A camera head tilts by driving its motor round a fixed gear on a fixed axle. This is that gear; 12 a year.

Datum: the wheel's inboard face, z outboard, mm; angles from the top with the head level.
- Axle: 20, with a shoulder at z 24 and a circlip at z 0. Key 6 × 6 × 20, standing 2.5 proud, on the aft side at 90°.
- Pinion: stainless, 17 teeth, module 1.5, on 89.25 centres, z −1 to 12.
- Torque: 42 N m at most. Dry air, grease at assembly only.
- The head must turn ±100° freely, trip a switch just beyond, and stop hard before 105°.
- On the head, inboard of the wheel: a 10 mm post at radius 55, angle 0, its end at z −5; two 8 mm inductive switches at radius 68, ±40°, faces at z −7.
- Standard 8 × 20 steel dowels serve as stops and targets.

The centre distance fixes the ratio: 2 × 89.25 / 1.5 − 17 = 102 teeth, or 6 to 1. I hob them in phosphor bronze, which runs well against a stainless pinion with little grease.

The rim is 12 mm wide. At 42 N m the tooth force is 42 / 0.0765 = 549 N, or about 69 MPa at the tooth's root. The hub is 24 mm long to fill the axle's seat and 38 mm across. The key's straight 14 mm then bears with 4,200 / (2.5 × 14) = 120 MPa at the limit.

Post and dowel touch with centres 9 mm apart, which is 9.4° at radius 55. Dowel holes at ±113° therefore stop the head at 103.6°. Holes at ±144° on radius 68 bring a target under its switch at 104°, and its edge trips the switch before that. Those holes leave 2.6 mm below the tooth roots. All four dowel holes go right through, so the depth is set in pressing: the stops stand 9 mm out inboard, 4 mm past the post's end, and the targets 6 mm, 1 mm short of the switches.

Six 24 mm holes lighten the web.

The part in build123d (millimetres):

```python
"""Tilt wheel. The top lies at -y, and the keyway at +x, which is aft."""

import math
from functools import cache
from build123d import *

TILT_RANGE = 100  # each way from level
DOWEL_D = 8
DOWEL_HOLE = DOWEL_D - 0.03
JOURNAL_END = 178
AXLE_D = 20
MODULE = 1.5
WHEEL_TEETH = 102
BACKLASH = 0.12
WHEEL_X, WHEEL_W, WHEEL_HUB = 154, 12, 38
WHEEL_HOLE, WHEEL_HOLE_R = 24, 38
STOP_R = 55
STOP_ANGLE = 113
LIMIT_R = 68
LIMIT_ANGLE = 40
LIMIT_PIN_ANGLE = LIMIT_ANGLE + TILT_RANGE + 4
KEY_W = 6
SHEET = 3
SIDES = (-1, 1)  # both flanks of a tooth, and both ways of tilt


def sin(degrees):
    return math.sin(math.radians(degrees))


def cos(degrees):
    return math.cos(math.radians(degrees))


def circle_of(radius, count, start=0):
    return [(radius * cos(start + 360 * k / count), radius * sin(start + 360 * k / count)) for k in range(count)]


def section(*points):
    """Half of a turned piece's section, as (diameter, z)."""
    with BuildSketch(Plane.XZ) as sketch:
        Polygon(*[(d / 2, z) for d, z in points], align=None)
    return sketch.sketch


def pierce(plane, holes, reach=SHEET):
    """Round holes (u, v, diameter) through a sheet that lies at the plane."""
    with BuildPart() as punches:
        with BuildSketch(plane):
            for u, v, d in holes:
                with Locations((u, v)):
                    Circle(d / 2)
        extrude(amount=reach + 0.5, both=True)
    return punches.part


def gear_outline(teeth):
    """Involute teeth of 20 degrees, with one tooth on +x."""
    pitch = MODULE * teeth / 2
    base, root, tip = pitch * cos(20), pitch - 1.25 * MODULE, pitch + MODULE
    roll = lambda r: math.degrees(math.sqrt(max(r * r / base**2 - 1, 0)) - math.acos(min(base / r, 1)))
    half = lambda r: 90 / teeth - math.degrees(BACKLASH / 2 / pitch) + roll(pitch) - roll(r)
    at = lambda r, a: (r * cos(a), r * sin(a))
    low, edges = max(base, root), []
    for k in range(teeth):
        a = 360 * k / teeth
        for s in SIDES:
            edges.append(Edge.make_three_point_arc(*[at(r, a + s * half(r)) for r in (low, (low + tip) / 2, tip)]))
            if low > root:
                edges.append(Edge.make_line(at(root, a + s * half(low)), at(low, a + s * half(low))))
        edges.append(Edge.make_three_point_arc(at(tip, a - half(tip)), at(tip, a), at(tip, a + half(tip))))
        edges.append(Edge.make_three_point_arc(at(root, a + half(low)), at(root, a + 180 / teeth), at(root, a + 360 / teeth - half(low))))
    return Face(Wire.combine(edges)[0])


STOP_PIN_AT, LIMIT_PIN_AT = [[(s * r * sin(angle), -r * cos(angle)) for s in SIDES] for r, angle in ((STOP_R, STOP_ANGLE), (LIMIT_R, LIMIT_PIN_ANGLE))]
WHEEL_HOLE_AT = circle_of(WHEEL_HOLE_R, 6)
WHEEL_L = JOURNAL_END - WHEEL_X
KEYWAY_R = AXLE_D / 2 + 2.8


@cache
def make_tilt_wheel():
    with BuildPart() as wheel:
        extrude(gear_outline(WHEEL_TEETH), WHEEL_W, (0, 0, 1))
        revolve(section((0, 0), (WHEEL_HUB, 0), (WHEEL_HUB, WHEEL_L - 1), (WHEEL_HUB - 2, WHEEL_L), (0, WHEEL_L)), Axis.Z)
        revolve(section((0, 0), (AXLE_D, 0), (AXLE_D, WHEEL_L - 0.5), (AXLE_D + 1, WHEEL_L), (0, WHEEL_L)), Axis.Z, mode=Mode.SUBTRACT)
        Box(KEYWAY_R, KEY_W, WHEEL_L, align=(Align.MIN, Align.CENTER, Align.MIN), mode=Mode.SUBTRACT)
        add(pierce(Plane.XY, [(x, y, WHEEL_HOLE) for x, y in WHEEL_HOLE_AT] + [(x, y, DOWEL_HOLE) for x, y in STOP_PIN_AT + LIMIT_PIN_AT], WHEEL_W), mode=Mode.SUBTRACT)
    return wheel.part


result = make_tilt_wheel()
```
